The body of a small air gripper guides three T-footed jaws radially at 0°, 120° and 240° (neck 7.7 mm, foot 13 x 6.5 mm, soles 40.4 mm above the base) and houses their 24 mm wedge head, whose 7 mm rod runs in an 11 x 5 mm bush with an O-ring below. A 19 mm piston, 9.4 mm long, strokes 6.2 mm from 12 mm above the base at up to 8 bar, over a 20 mm end cover on a 20 x 1 retaining ring; air enters by side M5 fittings or M3 base ports 14.4 mm from the axis. It also takes three M4 or M3 screws on a 29.2 mm circle, 2 mm dowels 30 mm apart, two 4 mm C-slot switches, an 8 mm sensor barrel and a three-legged top cover; 1,500 a year, under 120 g.

The mass limit and the fine slots point to aluminium 7075-T6, turned from bar and then milled. A 25 µm hard coat lets steel jaws slide directly in the slots, and the bore is polished after it.

The 6.6 mm counterbores for M3 heads reach 17.9 mm from the axis, so a 38 mm diameter leaves 1.1 mm outside them. They sit 47.5° past each jaw, which makes room for the sensor's 8.1 mm channel. That channel stays 1.65 mm from the bore; its 6.5 mm mouth keeps an 8 mm barrel in.

The lower port opens into a 20 mm undercut with 30° ramps, and the upper one comes down through the chamber roof, so the piston seal crosses no hole's edge. The bush seat ends in a step that forms the rod seal's groove. Each slot floor is relieved 0.4 mm in the middle, leaving two lands for the jaw. Lobes below the slots take the wedge's tips.

CAD program (build123d, mm):

```python
"""Housing."""

from math import cos, radians, sin, tan
from build123d import *

BODY_D = 38
BODY_H = 51
JAW_ANGLES = (0, 120, 240)
LEAD_IN = 0.3
SLOT_FLOOR = 40.4
NECK_W = 7.7
FOOT_H = 6.5
FOOT_W = 13
FOOT_EDGE_W = 12
FOOT_SLANT_H = 2
LIP_CHAMFER = 0.3  # clears the corner that the grinding wheel leaves on the jaw
RELIEF_W = 6.5
RELIEF_DEPTH = 0.4
POCKET_D = 16
POCKET_FLOOR = 35.6
LOBE_R = 11.3  # centre of the lobe's round end
BORE_D = 19
BORE_ROOF = 27.6
SEAT_D = 20  # the bottom cover's seat
SEAT_TOP = 7.8
RAMP_ANGLE = 30  # every step that a seal passes is a ramp; the one that ends the seat also stops the cover
UNDERCUT_W = 2  # opens the bore to the seat's size round the lower port, whose edge the piston seal never touches
MOUTH_CHAMFER = 0.4
ROD_HOLE_D = 7.2
BUSH_D = 11
BUSH_L = 5
BUSH_CHAMFER = 0.2
RING_GROOVE_D = 21
RING_GROOVE_W = 1.1
RING_Z = 1.5
ROD_GROOVE_D = 9.65  # a step under the bush, which closes it
ROD_GROOVE_W = 2
MOUNT_R = 14.6
MOUNT_ANGLE = 47.5
MOUNT_CBORE_D = 6.6
MOUNT_CBORE_DEPTH = 20
MOUNT_HOLE_D = 3.3
MOUNT_THREAD = 4
MOUNT_THREAD_DEPTH = 8
DOWEL_D = 2
DOWEL_DEPTH = 4
DOWEL_DRILL_D = 1.8
DOWEL_DRILL_DEPTH = 5
DOWEL_R = 15
DOWEL_ANGLE = 10
OPEN_PORT = (214, 11)
CLOSE_PORT = (258, 30)
PORTS = (OPEN_PORT, CLOSE_PORT)
SPOT_D = 12.7
SPOT_R = 17.8  # from the axis to the spot face
PORT_THREAD = 5
PORT_THREAD_DEPTH = 5
PORT_DRILL_D = 4.2
PORT_DRILL_DEPTH = 6.7
PASSAGE_D = 1.5
LINK_R = 8  # an upright drilling leads the upper passage down through the chamber's roof
FEED_R = 14.4
FEED_D = 2.5
FEED_ANGLES = (252, 85)  # opening and closing
FEED_RECESS_D = 6
FEED_RECESS_DEPTH = 1.1
SCALLOP_R = 7.3  # from the axis to its centre
SCALLOP_D = 13
SCALLOP_W = 2
PLUG_THREAD = 3
PLUG_THREAD_DEPTH = 6.5
GROOVE_ANGLE = 322.5
GROOVE_R = 15.2
GROOVE_D = 8.1
GROOVE_MOUTH_W = 6.5
GROOVE_END = 34.4  # centre of the round end
C_SLOT_ANGLE = OPEN_PORT[0] - 90
C_SLOT_PITCH = 7
C_SLOT_R = 16  # from the axis to the plane of their centres
C_SLOT_D = 4.2
C_SLOT_L = 33
C_MOUTH_W = 3.2
C_MOUTH_FLOOR = 16.6  # from the axis
C_MOUTH_L = 31
C_MOUTH_RUNOUT_R = 10
NOTCH_ANGLE = 60  # midway between two jaws
NOTCH_R = 6.7  # from the axis to its centre
NOTCH_D = 6
NOTCH_DEPTH = 7.2
CATCH_D = 20.6
CATCH_DEPTH = 5.4  # from the top to the edge that the barbs catch
RAMP_H = (SEAT_D - BORE_D) / 2 / tan(radians(RAMP_ANGLE))
RING_RAMP_H = (RING_GROOVE_D - SEAT_D) / 2 / tan(radians(RAMP_ANGLE))
UNDERCUT_Z = OPEN_PORT[1] - UNDERCUT_W / 2
BUSH_Z = POCKET_FLOOR - BUSH_L
ROD_GROOVE_Z = BUSH_Z - ROD_GROOVE_W
LINK_TOP = CLOSE_PORT[1] + PASSAGE_D / 2
FEEDS = tuple(zip(FEED_ANGLES, (OPEN_PORT[1] + SCALLOP_W / 2, BORE_ROOF)))  # angle, and the top of drilling and scallop
ON_FLOOR = (Align.CENTER, Align.CENTER, Align.MIN)
HANGING = (Align.CENTER, Align.CENTER, Align.MAX)


def polar(r, angle, z=0):
    return (r * cos(radians(angle)), r * sin(radians(angle)), z)


def radial(angle, r, z):
    """An upright plane at radius r that faces outward; its y points up."""
    return Plane(polar(r, angle, z), x_dir=polar(1, angle + 90), z_dir=polar(1, angle))


def tee_outline(neck_w, edge_w, foot_w, foot_h, top, root=0):
    """The corners of a T with barrelled flanks that stands on y = 0; root is a chamfer at the neck's foot."""
    corner = [(neck_w / 2 + root, foot_h), (neck_w / 2, foot_h + root)] if root else [(neck_w / 2, foot_h)]
    half = [(edge_w / 2, 0), (foot_w / 2, FOOT_SLANT_H), (foot_w / 2, foot_h - FOOT_SLANT_H),
            (edge_w / 2, foot_h), *corner, (neck_w / 2, top)]
    return half + [(-x, y) for x, y in reversed(half)]


def drill_point(d, angle=118):
    return d / 2 / tan(radians(angle / 2))


def drilled(d, depth, angle=118):
    """Cuts a blind hole with the drill's point at each current location."""
    Cylinder(d / 2, depth, align=HANGING, mode=Mode.SUBTRACT)
    with Locations((0, 0, -depth)):
        Cone(0, d / 2, drill_point(d, angle), align=HANGING, mode=Mode.SUBTRACT)


def rim(part, d, z):
    """The circular edges of diameter d at height z."""
    return [e for e in part.edges().filter_by(GeomType.CIRCLE)
            if abs(e.radius - d / 2) < 1e-4 and (e.arc_center - Vector(0, 0, z)).length < 1e-4]


with BuildPart() as housing:
    Cylinder(BODY_D / 2, BODY_H, align=ON_FLOOR)

    # Cover seat, cylinder bore, rod hole, rod seal's groove, bush seat and wedge pocket
    with BuildSketch(Plane.XZ):
        Polygon((0, 0), (SEAT_D / 2, 0), (SEAT_D / 2, SEAT_TOP), (BORE_D / 2, SEAT_TOP + RAMP_H),
                (BORE_D / 2, BORE_ROOF), (ROD_HOLE_D / 2, BORE_ROOF), (ROD_HOLE_D / 2, ROD_GROOVE_Z),
                (ROD_GROOVE_D / 2, ROD_GROOVE_Z), (ROD_GROOVE_D / 2, BUSH_Z), (BUSH_D / 2, BUSH_Z), (BUSH_D / 2, POCKET_FLOOR),
                (POCKET_D / 2, POCKET_FLOOR), (POCKET_D / 2, BODY_H), (0, BODY_H), align=None)
    revolve(axis=Axis.Z, mode=Mode.SUBTRACT)
    chamfer(rim(housing, SEAT_D, 0), MOUTH_CHAMFER)
    chamfer(rim(housing, POCKET_D, BODY_H) + rim(housing, BUSH_D, POCKET_FLOOR), LEAD_IN)
    chamfer(rim(housing, ROD_GROOVE_D, BUSH_Z), BUSH_CHAMFER)

    # Groove for the retaining ring, ramped on its unloaded side, and the undercut at the lower port
    with BuildSketch(Plane.XZ):
        with Locations((0, RING_Z)):
            Polygon((0, 0), (RING_GROOVE_D / 2, 0), (RING_GROOVE_D / 2, RING_GROOVE_W),
                    (SEAT_D / 2, RING_GROOVE_W + RING_RAMP_H), (0, RING_GROOVE_W + RING_RAMP_H), align=None)
        with Locations((0, UNDERCUT_Z)):
            Polygon((BORE_D / 2, -RAMP_H), (SEAT_D / 2, 0), (SEAT_D / 2, UNDERCUT_W), (BORE_D / 2, UNDERCUT_W + RAMP_H), align=None)
    revolve(axis=Axis.Z, mode=Mode.SUBTRACT)

    # Notches and catch groove for the top cover's legs
    with Locations((0, 0, BODY_H - NOTCH_DEPTH)):
        Cylinder(CATCH_D / 2, NOTCH_DEPTH - CATCH_DEPTH, align=ON_FLOOR, mode=Mode.SUBTRACT)
        with PolarLocations(NOTCH_R, len(JAW_ANGLES), NOTCH_ANGLE):
            Cylinder(NOTCH_D / 2, NOTCH_DEPTH, align=ON_FLOOR, mode=Mode.SUBTRACT)

    # T-slots and the lobes under them
    for angle in JAW_ANGLES:
        with BuildSketch(radial(angle, 0, SLOT_FLOOR)):
            Polygon(*tee_outline(NECK_W, FOOT_EDGE_W, FOOT_W, FOOT_H, BODY_H - SLOT_FLOOR, LIP_CHAMFER), align=None)
            Rectangle(RELIEF_W, 2 * RELIEF_DEPTH)
        extrude(amount=BODY_D / 2, mode=Mode.SUBTRACT)
    with BuildSketch(Plane.XY.offset(POCKET_FLOOR)):
        with PolarLocations(LOBE_R / 2, len(JAW_ANGLES)):
            SlotCenterToCenter(LOBE_R, RELIEF_W)
    extrude(amount=SLOT_FLOOR - POCKET_FLOOR, mode=Mode.SUBTRACT)

    # Mounting holes
    with Locations((0, 0, BODY_H)), PolarLocations(MOUNT_R, len(JAW_ANGLES), MOUNT_ANGLE):
        CounterBoreHole(MOUNT_HOLE_D / 2, MOUNT_CBORE_D / 2, MOUNT_CBORE_DEPTH)
    with PolarLocations(MOUNT_R, len(JAW_ANGLES), MOUNT_ANGLE):
        Cylinder(MOUNT_THREAD / 2, MOUNT_THREAD_DEPTH, align=ON_FLOOR, mode=Mode.SUBTRACT)

    # Dowel holes
    with PolarLocations(DOWEL_R, 2, DOWEL_ANGLE), Locations(Rot(180, 0, 0)):
        drilled(DOWEL_DRILL_D, DOWEL_DRILL_DEPTH)
        CounterSinkHole(DOWEL_D / 2, DOWEL_D / 2 + LEAD_IN, DOWEL_DEPTH, 90)

    # Side ports with their passages
    for angle, z in PORTS:
        with Locations(radial(angle, SPOT_R, z)):
            Cylinder(SPOT_D / 2, BODY_D / 2 - SPOT_R, align=ON_FLOOR, mode=Mode.SUBTRACT)
            Cylinder(PORT_THREAD / 2, PORT_THREAD_DEPTH, align=HANGING, mode=Mode.SUBTRACT)
            drilled(PORT_DRILL_D, PORT_DRILL_DEPTH, 140)
            Cylinder(PASSAGE_D / 2, SPOT_R - LINK_R, align=HANGING, mode=Mode.SUBTRACT)
    with Locations(Location(polar(LINK_R, CLOSE_PORT[0], BORE_ROOF), (180, 0, 0))):
        drilled(FEED_D, LINK_TOP - BORE_ROOF)

    # Base ports
    for angle, top in FEEDS:
        with Locations(Location(polar(FEED_R, angle), (180, 0, 0))):
            drilled(FEED_D, top)
            CounterBoreHole(PLUG_THREAD / 2, FEED_RECESS_D / 2, FEED_RECESS_DEPTH, PLUG_THREAD_DEPTH)
        with Locations(polar(SCALLOP_R, angle, top)):
            Cylinder(SCALLOP_D / 2, SCALLOP_W, align=HANGING, mode=Mode.SUBTRACT)

    # Wide groove: a round channel with a ball end, behind a narrower mouth
    with BuildSketch(Plane(polar(GROOVE_R, GROOVE_ANGLE), x_dir=polar(1, GROOVE_ANGLE), z_dir=polar(1, GROOVE_ANGLE - 90))):
        SlotCenterToCenter(2 * GROOVE_END, GROOVE_D, rotation=90)
        split(bisect_by=Plane.YZ)
    revolve(axis=Axis(polar(GROOVE_R, GROOVE_ANGLE), (0, 0, 1)), mode=Mode.SUBTRACT)
    with BuildSketch(radial(GROOVE_ANGLE, GROOVE_R, 0)):
        SlotCenterToCenter(2 * GROOVE_END, GROOVE_MOUTH_W, rotation=90)
    extrude(amount=GROOVE_D, mode=Mode.SUBTRACT)

    # C-slots
    for side in (1, -1):
        middle = Plane.XZ.rotated((0, 0, C_SLOT_ANGLE)).offset(side * C_SLOT_PITCH / 2)
        with Locations(Location(middle.from_local_coords((C_SLOT_R, 0)), (180, 0, 0))):
            drilled(C_SLOT_D, C_SLOT_L, 140)
        with BuildSketch(middle):
            with Locations((C_MOUTH_FLOOR + C_MOUTH_RUNOUT_R, 0)):
                SlotCenterToCenter(2 * C_MOUTH_L, 2 * C_MOUTH_RUNOUT_R, rotation=90)
        extrude(amount=C_MOUTH_W / 2, both=True, mode=Mode.SUBTRACT)

result = housing.part
```
